Guests see the foot of our terrace parasol at close range, and it has bolts sticking up. Design the cover that hides them.

Heights are from the paving, and everything but the tube and its gussets is centred on the mast. The mast is a barrel section, 145 x 85 mm, with flanks of 235 mm radius and 6 mm corners; its lower end stops at 59 mm. Below it is a steel plate of similar shape, 196 x 135 mm and 15 mm thick. An 80 x 60 mm tube, welded to the plate, runs up inside the mast, from 68 mm behind its centre to 12 mm in front, and two gussets under the mast's front reach 72 mm forward of centre. Four M12 rods at 160 x 80 mm, with their nuts, reach up to 35 mm.

The cover goes over the tube after the nuts are tight and before the mast is set on, as it cannot pass the crank or the boom. It must lift again for inspection. It may take up 250 x 180 mm of paving. It carries no load beyond a stray shoe, but sees sun, rain and floor cleaning. We need 600 a year.

A shell with a sloping shoulder, needed 600 times a year and exposed to sun, suits moulding in ASA, which keeps its colour outdoors. The wall is 3 mm in the skirt and the top, and thickens from 3.2 to 4.2 mm up the shoulder.

The base is 205 x 144 mm, just enough to pass over the plate. The skirt leans in 2 mm over its 42 mm height, which is its draft and still clears the nuts. From there the shoulder slopes in to the top at 62 mm. The top skin lies between 59 and 62, so it closes round the mast just above its lower end and hides the cut.

The opening follows the mast with 0.6 mm all round, so the cover slides without scratching the finish. Two inner ribs, 3 mm thick and 40 wide at the root, stand on the plate in front of and behind the mast. They take the weight of a shoe where the paving is level with the plate's underside or lower. A high spot meets the skirt first and lifts the ribs off the plate, so the skirt's edge must be filed there until they stand. Nothing is screwed, so it simply lifts.

The model, in CadQuery:

```python
"""Foot cover."""

import cadquery as cq

MAST = (145, 85, 235, 6)
BASE = 15
FOOT, FOOT_SKIRT, FOOT_HEIGHT = (205, 144, 280, 28), 42, 62


def barrel(section, inset=0):
    depth, width, flank, corner = section
    outline = cq.Sketch().rect(depth - 2 * inset, 2 * width)
    for side in (1, -1):
        outline = (
            outline.push([(0, side * (width / 2 - flank))])
            .circle(flank - inset, mode="i")
            .reset()
        )
    return outline.vertices().fillet(corner - inset).reset()


def foot_form(inset):
    skirt = FOOT_SKIRT - inset / 2
    sections = [
        barrel(FOOT, inset + step).moved(cq.Location(cq.Vector(0, 0, z)))
        for z, step in ((0, 0), (skirt, 2), (FOOT_HEIGHT - inset, 22))
    ]
    return (
        cq.Workplane("XY")
        .placeSketch(*sections)
        .loft(ruled=True)
        .edges()
        .filter(lambda e: abs(e.Center().z - skirt) < 0.1)
        .fillet(8 - inset)
    )


# two ribs stand on the base plate
ribs = (
    cq.Workplane("XY", origin=(0, 0, FOOT_HEIGHT - 2))
    .rarray(FOOT[0] - 36, 1, 2, 1)
    .rect(3, 40)
    .extrude(BASE - FOOT_HEIGHT + 2, taper=0.7)
)

mast = cq.Workplane("XY").placeSketch(barrel(MAST, -0.6)).extrude(FOOT_HEIGHT)

cover = (
    foot_form(0)
    .cut(foot_form(3))
    .union(ribs)
    .intersect(foot_form(0))
    .cut(mast)
)

result = cover
```
